The battery bay on a transmitter's back needs a door that opens without tools and stays shut in a bag; 2,000 a year. The bay's opening is 59.6 × 64.6 mm, in a flat rim 2 mm thick that offers about 81 × 75 mm. Measured from the opening's centre, the rim has four slots, 3.6 mm wide and 6.8 mm long, whose upper ends lie at x = ±35 and y = 22.2 and -21.8. Four AA cells sit in their own holder and weigh about 100 g. The door should let go at a firm push of the thumb, under 10 N, and survive hundreds of openings.

Hooks and catch in one piece with the door mean no loose parts, so it is moulded in ABS, 80 × 74 × 2 mm. Four hooks drop into the slots, and a 4 mm slide upward takes their 3.5 mm toes under the rim with 0.2 mm of play. Steel rising through the door forms the toes' undersides, so the mould needs no slides; it leaves four small openings over the hooks.

Two slots free a finger, 8 mm wide and 18 mm from root to barb. Its 0.7 mm barb drops into the bay's edge. Bending it 0.7 mm takes 3EI/L³ × 0.7 = 4.4 N. ABS rubs on ABS with a friction µ of 0.6 to 0.78, so a lower flank of 45° would turn this into a push of 4.4 × (1 + µ) / (1 - µ) = 18 to 36 N, and miss the 10 N limit by 8 to 26 N. The barb's lower flank therefore rises at only 20° from the door's face, which takes 1.9 mm along the face for the 0.7 mm of height. The push is then 4.4 × (µ + tan 20°) / (1 - µ tan 20°) = 5.4 to 7.0 N. The strain is 1.5 × 2 × 0.7 / 18² = 0.65%, low enough for many openings. Four shallow grooves across the outside give the thumb its grip.

The model, in CadQuery:

```python
"""Cell door. z = 0 is the face that lies on the bay's rim"""

import math

import cadquery as cq

SIDES = (1, -1)
TX_WALL = 2
BAY = (59, 64)
BAY_PLAY = 0.3
DOOR = (80, 74)
DOOR_PLAY = 0.2
HOOKS, HOOK_W, HOOK_POST, HOOK_TOE, HOOK_T = [(sx * 35, sy * 22) for sx in SIDES for sy in SIDES], 3, 2.2, 3.5, 1.6
FINGER_W, FINGER_L, BARB, BARB_RUN = 8, 18, 0.7, 1.92  # its barb drops into the bay; the lower flank, 20 degrees from the face, lets go at 5.4 to 7 N


def hook_cores():
    """The steel that rises through the door and forms the hooks' undersides."""
    height = 2 * TX_WALL + DOOR_PLAY
    spread = 2 * height * math.tan(math.radians(3))
    width, length = HOOK_W + 0.4, HOOK_TOE + 0.2
    return (
        cq.Workplane("XY", origin=(0, 0, -TX_WALL))
        .pushPoints([(x, y + length / 2) for x, y in HOOKS])
        .rect(width + spread, length + spread)
        .extrude(height, taper=3)
    )


under, top = TX_WALL + DOOR_PLAY, TX_WALL + DOOR_PLAY + HOOK_T
barb_y = BARB_RUN + DOOR_PLAY / 2 - BAY[1] / 2 - BAY_PLAY
hook = (
    cq.Workplane("YZ")
    .polyline([(-HOOK_POST, 0), (0, 0), (0, under), (HOOK_TOE, under), (HOOK_TOE, top), (0.1 - HOOK_POST, top)])
    .close()
    .extrude(HOOK_W / 2, both=True)
)
door = (
    cq.Workplane("XY")
    .placeSketch(cq.Sketch().rect(*DOOR).vertices().fillet(6))
    .extrude(TX_WALL, taper=10)
    .rotate((0, 0, 0), (1, 0, 0), 180)
)
for x, y in HOOKS:
    door = door.union(hook.translate((x, y, 0)))
door = door.cut(hook_cores())

slots = (
    cq.Workplane("XY")
    .pushPoints([(s * (FINGER_W + 1.5) / 2, barb_y) for s in SIDES])
    .rect(1.5, 2 * FINGER_L)
    .extrude(-TX_WALL)
)
barb = (
    cq.Workplane("YZ")
    .polyline([(barb_y - BARB_RUN, 0), (barb_y + BARB + 0.4, 0), (barb_y + 0.4, BARB), (barb_y, BARB)])
    .close()
    .extrude(FINGER_W / 2, both=True)
)
grooves = (
    cq.Workplane("XY", origin=(0, 20, -TX_WALL))
    .rarray(1, 3.5, 1, 4)
    .rect(22, 1.6)
    .extrude(0.5)
)

result = door.cut(slots).union(barb).cut(grooves)
```
